- Covers the back of a feeding robot's cabinet, to keep hands, straw and dust away from motor and wiring.
- Datum: x from the robot's middle, z up from the floor.
- It lies on two upright posts whose slots, at x ±240, take M5 nuts at any height between z 300 and 800.
- The deck's top is at z 268 and the frame's top at z 830. Side covers end at x ±259, and their rear edges should be covered too.
- The tyres reach out to x ±361; stay within them.
- The auger's gearbox ends 2 mm inside the posts' rear faces, at x -32 to 133 and z 726 to 790. Its hollow shaft turns, flush with that end.
- Horses and barrows bump it. It must not splinter or stay dented.
- Daylight, ammonia and damp; washed with a wet cloth.
- Ten a year.

Knocks decide the material. Acrylic would crack and thin sheet metal would keep the dent; 4 mm polypropylene bends and springs back, and ammonia doesn't harm it. I take a light-stabilised opal grade for the daylight.

It is one flat laser-cut sheet, 600 × 558 mm with 3 mm corners. It starts 2 mm above the deck and ends 2 mm below the frame's top. At the sides it runs 41 mm past the side covers, so their edges are hidden, and stays well inside the tyres.

Three screws a side, at z 340, 550 and 750, hold it to the posts at no more than 210 mm apart.

Polypropylene grows a lot with heat: about 1.4 mm between the post rows for 20 °C. Plain 5.5 mm holes don't take that up, and the sheet bows on hot days. Less the frame's own growth and the holes' play, some 0.7 mm is left over, which makes a bow of about 12 mm. Inward, that can rub on the gearbox's turning shaft, only 2 mm away. So the six holes are 7 mm. With each screw in the middle of its hole, that gives 2 mm of play between the post rows, and the sheet outgrows the frame by only 1.2 mm. 15 mm washers go under the screw heads, and the screws are only lightly tightened, with thread locker, so that the sheet can slide. A knock at the gearbox will still press the sheet onto it, since 2 mm is soon bent through. The housing, flush with the shaft, takes the push, but a turning shaft may scuff the sheet's inside.

The part in OpenSCAD (millimetres):

```openscad
// Rear screen.

$fn = 96;

DECK = 268;
FRAME_X = 240;
FRAME_TOP = 830;
SCREEN_T = 4;
SCREEN_Z = DECK + 2;
SCREEN_TOP = FRAME_TOP - 2;
SCREEN_R = 3;
REAR_HALF = 300;
REAR_HOLE_Z = [340, 550, 750];
REAR_HOLE_D = 7;  // wide for M5, under 15 mm washers, so that the sheet can slide as it grows with heat

module rounded_rectangle(size, r) {
    offset(r = r) offset(delta = -r) square(size, center = true);
}

// The sheet's outline and holes, drawn in (x, z)
module screen_profile() {
    difference() {
        translate([0, (SCREEN_TOP + SCREEN_Z) / 2])
            rounded_rectangle([2 * REAR_HALF, SCREEN_TOP - SCREEN_Z], SCREEN_R);
        for (x = [-FRAME_X, FRAME_X], z = REAR_HOLE_Z)
            translate([x, z]) circle(d = REAR_HOLE_D);
    }
}

translate([0, SCREEN_T, 0])
    rotate([90, 0, 0])
        linear_extrude(height = SCREEN_T)
            screen_profile();
```
